- Turns on a picking arm's upright axis J1 and carries level axis J2. Datum J2: x rearward, y up, z along it. J1 is at x 100.
- Turntable at y −138: four M8 from below at ±83 x ±28 about J1, 8 mm dowels at ±58 in z.
- Reducer from the −z side: body 140, flange 175 seated at z −58, twelve M6 on 158.
- At z 68: bearing cap, spigot 106, three M5 on 121; motor, 80 square and 130 long, 150 from J2 and 30° below rearward, on a plate with three M5; belt cover, one M4 at (222, −110).
- At z −80: two stop blocks with 22 x 49 x 7 keys at (74, −112), upright, and (207, −110), 4.5° off level, rising rearward, two M10 each. A crash brings 41 kN. A 5 mm gauge pin at (48, 90) sets J2's zero.
- The upper arm turns beyond z −85.
- A 22 mm harness enters along J1 and leaves at z 68, 86 from J2.
- J2 peak 380 N m; lifting load 70 kg.
- 40 yearly.

Reducer, motor and harness all have to lie inside one stiff box 148 mm wide, so I make it a hollow drum of 161 mm radius that runs down to a flat sole. Milled from solid it would start as a 52 kg block. At 40 a year a sand casting in A356 suits better, with one core held through the two large bores. It is heat treated to T6 before milling, since as cast it would yield under the stops.

The rim is 5 mm thick, the side walls 6 and 8 mm, with 1.5° of draft. Only seats and joint faces are milled. A thick ring stands behind the reducer's flange, and two sills across the sole take the M8 threads.

The stops set the local strength. 41 kN on a key 49 mm long and 7 mm deep presses with 120 MPa, so each pocket lies in a boss 24 mm deep, and a rib ties the rear one to sole and roof. An ear above and behind J2 has a bored seat on each side for lifting bushes. An 80 mm hand hole reaches the motor's plug.

The model, in build123d:

```python
"""Shoulder."""

import functools
import math
from collections import namedtuple
from build123d import *

J2_OUT, J2_UP = 100, 350  # J2 ahead of J1, and above the base's underside
FLIP = Rot(180, 0, 0)
X, Y, Z = Vector(1, 0, 0), Vector(0, 1, 0), Vector(0, 0, 1)
WALL, DRAFT, STOCK, FILLET = 5, 1.5, 2.5, 3  # sand castings
LEAD_IN = 0.5
PITCH = {3: 0.5, 4: 0.7, 5: 0.8, 6: 1, 8: 1.25, 10: 1.5, 12: 1.75}
CLEAR = {3: 3.4, 4: 4.5, 5: 5.5, 6: 6.6, 8: 9, 10: 11, 12: 13.5}
COUNTERBORE = {3: 6, 4: 7.5, 5: 10, 6: 11, 8: 15, 12: 22}
Grommet = namedtuple("Grommet", "bore hole wall")
HARNESS_GROMMET = Grommet(28, 32, 8)
Holes = namedtuple("Holes", "face points d depth kind head sink pitch", defaults=("drill", 0, 0, 0))


def face(origin, out, along=None):
    """A face of a piece; its normal points out of the metal."""
    return Plane(origin, x_dir=along or (Y if abs(out.X) > 0.5 else X), z_dir=out)


def polar(radius, angle):
    return radius * math.cos(math.radians(angle)), radius * math.sin(math.radians(angle))


def circle_of(pcd, count, first=0):
    return [polar(pcd / 2, first + k * 360 / count) for k in range(count)]


def grid(xs, ys):
    return [(x, y) for x in xs for y in ys]


def both(size):
    return -size, size


def tapped(on, points, d, depth, pitch=0):
    return Holes(on, points, d, depth, "tap", pitch=pitch or PITCH[d])


def clearance(on, points, d, through, sink=0):
    return Holes(on, points, CLEAR[d], through + 0.5, "drill", COUNTERBORE[d] if sink else 0, sink)


def reamed(on, points, d, depth):
    return Holes(on, points, d, depth, "ream")


def seat(on, d, depth, cored=0, at=(0, 0)):
    """An H7 bore with a lead-in; cored is the hole that it starts from."""
    return Holes(on, [at], d, depth, "seat", cored)


def opening(on, d, depth, cored=0, at=(0, 0)):
    return Holes(on, [at], d, depth, "open", cored)


Servo = namedtuple("Servo", "watts frame length flange pilot pcd screw shaft reach key grams brake slots slot_screw top_rpm", defaults=[5000])
SERVO_750 = Servo(750, 80, 130, 8, 70, 90, 5, 19, 32, 6, 2900, 3.2, [(-24, -51), (54, 0), (-24, 51)], 5, 6000)
TENSION_TRAVEL = 4
Unit = namedtuple("Unit", "size ratio torque od flange pcd count screw body depth out_z bore shaft out_d out_pcd out_count out_screw in_z in_d in_pcd in_screw grams")
UNIT_40 = Unit(40, 100, 265, 175, 14, 158, 12, 6, 140, 40, 30, 46, 55, 118, 88, 12, 6, 48, 64, 55, 4, (5236, 1540, 660))
PILOT = 3
Profile = namedtuple("Profile", "name pitch width face relief back land depth root tip span tooth")
HTD5 = Profile("HTD 5M", 5, 15, 17, 2, 1.17, 0.57, 2.16, 1.6, 0.48, 4.2, [(0.58, 1.94), (1.07, 1.61), (1.44, 0.97), (1.8, 0)])
Bearing = namedtuple("Bearing", "name bore od width grams")
B61816 = Bearing("61816", 80, 100, 10, 150)
FLOAT = 0.4  # play in which the cap centres itself on its bearing before it is screwed tight
Cap = namedtuple("Cap", "bearing spigot play od pcd screw")
LARGE_CAP = Cap(B61816, 106, 0.08, 134, 121, 5)
TURNTABLE_Z = 192
TURNTABLE = 20
TURNTABLE_BOLTS, TURNTABLE_DOWELS = grid(both(83), both(28)), grid([0], both(58))
DRUM_R, DRUM_EDGE, EAR, EAR_R = 161, 20, (145, 115), 36
DRUM_NEAR, DRUM_FAR = 68, 80
SOLE = TURNTABLE_Z + TURNTABLE - J2_UP
SHOULDER_OUTLINE = [(0, 0, DRUM_R), (30 - DRUM_R, -150, 30), (236, -150, 36), (236, -105, 36), (183, 19, -25), (188, 58, -30), (*EAR, EAR_R)]
SHOULDER_COVER_TAIL = (222, -110)
J2_BELT_ANGLE = -30
HARNESS_HOLE, HARNESS_HOLE_D = polar(86, J2_BELT_ANGLE), HARNESS_GROMMET.hole  # inside the belt's loop, so that the belt lifts off over the harness
J2_BLOCK, J2_FOOT, J2_PAD, J2_BOSS, J2_GUSSET = (36, 50, 46), (22, 49, 7), (48, 40, 30), 24, 60
J2_STOP_SCREWS = grid([J2_FOOT[0] / 2 + 0.5], both(13))
J2_DOG_FACE, J2_DOG_LEVER = 32, 112  # forward, a lug of the upper arm meets the buffer; backward its flank does, on the rib of the J3 motor
J2_STOPS = [face((J2_DOG_FACE + J2_PAD[2], -J2_DOG_LEVER, -DRUM_FAR), -Z), face((206, -99, -DRUM_FAR), -Z, Vector(polar(1, -85.5)))]
SHOULDER_HAND_HOLE, HAND_HOLE_D = (136, -62), 80  # in the far wall, behind the J2 motor's plug
BUSH_D = 24
ARM_NEAR = -85
Stage = namedtuple("Stage", "name unit servo profile driven driver belt face reach level bearing hub web liner turn")
J2 = Stage("J2", UNIT_40, SERVO_750, HTD5, 48, 25, 97, face((0, 0, DRUM_NEAR), Z, Vector(polar(1, J2_BELT_ANGLE))), 126, 23.5, B61816, face((0, 0, ARM_NEAR - PILOT), -Z), 12, (42, 1.5), 180)
ZERO_PIN = 5
J2_ZERO = (48, 90)


def pitch_radius(stage, teeth):
    return teeth * stage.profile.pitch / math.tau


def centres(stage):
    """The distance between the pulleys at which the belt is taut."""
    r1, r2 = pitch_radius(stage, stage.driven), pitch_radius(stage, stage.driver)
    free = stage.belt * stage.profile.pitch - math.pi * (r1 + r2)
    return (free + math.sqrt(free**2 - 8 * (r1 - r2) ** 2)) / 4


def motor_face(stage):
    return Plane(stage.face.location * Pos(centres(stage), 0))


def unit_face(stage):
    return Plane(stage.face.location * Pos(0, 0, -stage.reach) * FLIP)


def flange_holes(on, unit, depth):
    return tapped(on, circle_of(unit.pcd, unit.count), unit.screw, depth)


def plate_holes(stage, depth):
    return tapped(motor_face(stage), stage.servo.slots, stage.servo.slot_screw, depth)


def cap_holes(on, cap, depth):
    return tapped(on, circle_of(cap.pcd, 3), cap.screw, depth)


UNDER = face((0, 0, 0), -Z)
SHOULDER_FAR, SHOULDER_NEAR, SHOULDER_SOLE = face((0, 0, -DRUM_FAR), -Z), face((0, 0, DRUM_NEAR), Z), face((J2_OUT, SOLE, 0), -Y)


def level(z):
    return Plane.XY.offset(z)


def from_below(points):
    return [(x, -y) for x, y in points]


SHOULDER_HOLES = {
    "well": opening(SHOULDER_FAR, UNIT_40.od + 5, DRUM_NEAR + DRUM_FAR - J2.reach, UNIT_40.body - 8),
    "unit bore": seat(unit_face(J2), UNIT_40.body, 15, UNIT_40.body - 8),
    "unit screws": flange_holes(unit_face(J2), UNIT_40, 16),
    **{f"stop screws {k}": tapped(on.offset(-J2_FOOT[2] - 0.5), J2_STOP_SCREWS, 10, 20) for k, on in enumerate(J2_STOPS, 1)},
    "far bush": seat(SHOULDER_FAR, BUSH_D, 9, at=from_below([EAR])[0]),
    "hand hole": opening(SHOULDER_FAR, HAND_HOLE_D, 10, at=from_below([SHOULDER_HAND_HOLE])[0]),
    "zero": reamed(SHOULDER_FAR, from_below([J2_ZERO]), ZERO_PIN, 10),
    "cap bore": opening(J2.face, LARGE_CAP.spigot + FLOAT, 10, LARGE_CAP.spigot - 8),
    "cap screws": cap_holes(J2.face, LARGE_CAP, 11),
    "fixture screws": clearance(J2.face, circle_of(LARGE_CAP.spigot + 11, 6, 30), 5, 9),  # the cap covers them
    "motor plate screws": plate_holes(J2, 11),
    "harness hole": opening(SHOULDER_NEAR, HARNESS_HOLE_D, 10, at=HARNESS_HOLE),
    "cover screw": tapped(SHOULDER_NEAR, [SHOULDER_COVER_TAIL], 4, 11),
    "near bush": seat(SHOULDER_NEAR, BUSH_D, 11, at=EAR),
    "bolts": tapped(SHOULDER_SOLE, TURNTABLE_BOLTS, 8, 19),
    "dowels": reamed(SHOULDER_SOLE, TURNTABLE_DOWELS, 8, 12),
    "cable way": opening(SHOULDER_SOLE, 60, 9),
}


def edge_list(points):
    """Corners (r, z) of a turned section; a third number is that corner's chamfer."""
    out = []
    for before, (r, z, *cut), after in zip(points[-1:] + points[:-1], points, points[1:] + points[:1]):
        if not cut:
            out.append((r, z))
            continue
        for other in (before, after):
            share = cut[0] / math.dist((r, z), other[:2])
            out.append((r + (other[0] - r) * share, z + (other[1] - z) * share))
    return out


def half_section(points):
    with BuildSketch(Plane.XZ) as sketch:
        with BuildLine():
            Polyline(*edge_list(points), close=True)
        make_face()
    return sketch.sketch


def drilled_size(holes):
    """Diameter and full depth of the drill."""
    if holes.kind == "tap":
        return round((holes.d - holes.pitch) * 20) / 20, holes.depth + 2 * holes.pitch
    return (holes.d - 0.2, holes.depth + 1) if holes.kind == "ream" else (holes.d, holes.depth)


def hole_form(holes):
    r, (drill, deep) = holes.d / 2, drilled_size(holes)
    point = [(drill / 2, -deep), (0, -deep - drill / 2 * math.tan(math.radians(20)))]
    if holes.kind == "seat":
        side = [(r + LEAD_IN, 0), (r, -LEAD_IN), (r, -deep), (0, -deep)]
    elif holes.kind in ("open", "spot"):
        side = [(r, 0), (r, -deep), (0, -deep)]
    elif holes.kind == "sunk":
        side = [(holes.head / 2, 0), (r, r - holes.head / 2), *point]
    elif holes.kind in ("tap", "ream"):
        side = [(r, 0), (r, -holes.depth), (drill / 2, -holes.depth), *point]
    else:
        side = [(holes.head / 2, 0), (holes.head / 2, -holes.sink), (r, -holes.sink), *point] if holes.sink else [(r, 0), *point]
    with BuildPart() as form:
        revolve(half_section([(0, 0), *side]), Axis.Z)
    return form.part


def machine(table):
    """Cuts a table of holes into the part being built."""
    for holes in table.values():
        form = hole_form(holes)
        with Locations(*[holes.face.location * Pos(x, y) for x, y in holes.points]):
            add(form, mode=Mode.SUBTRACT)


def outline(circles, inset=0, on=Plane.XY):
    """Arcs (x, y, radius) joined by tangents, anticlockwise; a negative radius is hollow."""
    rounds = [(Vector(x, y), r - inset) for x, y, r in circles]
    with BuildSketch(on) as sketch:
        if len(rounds) == 1:
            with Locations(rounds[0][0]):
                Circle(rounds[0][1])
        else:
            tangents = []
            for (a, ra), (b, rb) in zip(rounds, rounds[1:] + rounds[:1]):
                normal = (b - a).normalized().rotate(Axis.Z, -math.degrees(math.acos((ra - rb) / (b - a).length)))
                tangents.append((a + normal * ra, b + normal * rb))
            with BuildLine():
                for (start, end), (onward, _) in zip(tangents, tangents[1:] + tangents[:1]):
                    Line(start, end)
                    TangentArc(end, onward, tangent=end - start)
            make_face()
    return sketch.sketch


def oblong(x0, x1, y0, y1, r):
    return [(x0 + r, y0 + r, r), (x1 - r, y0 + r, r), (x1 - r, y1 - r, r), (x0 + r, y1 - r, r)]


def boss(circles, height, edge=0, inset=0, on=Plane.XY, draft=DRAFT):
    """An outline raised with draft, its top edge rounded."""
    with BuildPart() as raised:
        extrude(outline(circles, inset), height, taper=draft)
        if edge:
            fillet(raised.faces().sort_by(Axis.Z)[-1].edges(), edge)
    return on.location * raised.part


def drum(circles, above, below, edge=0, inset=0):
    """An outline raised to both sides of the parting."""
    with BuildPart() as whole:
        add(boss(circles, above, edge, inset))
        add(boss([(x, -y, r) for x, y, r in circles[::-1]], below, edge, inset, UNDER))
    return whole.part


def blend(shape, mode=Mode.ADD):
    """Joins a shape to the casting or core being built, with a fillet where they meet."""
    add(shape, mode=mode)
    fillet(edges(Select.NEW), FILLET)


def motor_window(stage):
    with BuildSketch(motor_face(stage)) as window:
        RectangleRounded(stage.servo.frame + 2 + TENSION_TRAVEL, stage.servo.frame + 2, 5.5)
    return window.sketch


def between(x=both(900), y=both(900), z=both(900)):
    return Solid.make_box(x[1] - x[0], y[1] - y[0], z[1] - z[0], Plane((x[0], y[0], z[0])))


@functools.cache
def shoulder_skin():
    with BuildPart() as skin:
        add(drum(SHOULDER_OUTLINE, DRUM_NEAR + STOCK, DRUM_FAR + STOCK, DRUM_EDGE))
        add(drum(oblong(*both(400), SOLE - STOCK - 2, 400, 10), 100, 100), mode=Mode.INTERSECT)
        add(boss([(0, 0, UNIT_40.od / 2)], SHOULDER_HOLES["well"].depth, 3, on=level(-DRUM_FAR - STOCK)), mode=Mode.SUBTRACT)
    return skin.part


@functools.cache
def shoulder_room():
    with BuildPart() as room:
        add(drum(SHOULDER_OUTLINE, DRUM_NEAR - 8, DRUM_FAR - 6, 12, WALL))
        add(drum(oblong(*both(400), SOLE + 6, 400, 10), 100, 100), mode=Mode.INTERSECT)
        blend(boss([(0, 0, UNIT_40.od / 2 + 9)], SHOULDER_HOLES["well"].depth + 14, 4, on=level(-DRUM_FAR)), Mode.SUBTRACT)
        front, rear = J2_STOPS
        add(boss(oblong(-45, J2_BLOCK[0] + 2, *both(J2_BLOCK[1] / 2 + 4), 10), J2_BOSS, 3, on=Plane(front.location * FLIP)), mode=Mode.SUBTRACT)
        add(boss(oblong(-6, J2_BLOCK[0] + 20, *both(J2_BLOCK[1] / 2 + 5), 10), J2_BOSS, 3, on=Plane(rear.location * FLIP)), mode=Mode.SUBTRACT)
        add(boss([(x, 0, 4.5) for x in (-75, 50)], J2_GUSSET, 2, on=Plane(rear.location * FLIP)), mode=Mode.SUBTRACT)  # ties the rear boss to the sole and the roof
        for x in both(TURNTABLE_BOLTS[-1][0]):  # two sills take the bolts
            add(drum(oblong(J2_OUT + x - 12, J2_OUT + x + 12, SOLE - 10, SOLE + 17, 6), DRUM_NEAR, DRUM_FAR), mode=Mode.SUBTRACT)
    return room.part


def j2_key(on, play=0):
    """The outline of a J2 stop's key, and of its pocket."""
    with BuildSketch(on) as key:
        with Locations((J2_STOP_SCREWS[0][0], 0)):
            SlotOverall(J2_FOOT[1] - play, J2_FOOT[0] - play, rotation=90)
    return key.sketch


with BuildPart() as shoulder:
    add(shoulder_skin())
    add(between(y=(SOLE, J2_UP), z=(-DRUM_FAR, DRUM_NEAR)), mode=Mode.INTERSECT)
    add(shoulder_room(), mode=Mode.SUBTRACT)
    extrude(motor_window(J2), -22, mode=Mode.SUBTRACT)
    for on in J2_STOPS:
        extrude(j2_key(on), -J2_FOOT[2] - 0.5, mode=Mode.SUBTRACT)
    machine(SHOULDER_HOLES)

result = shoulder.part
```
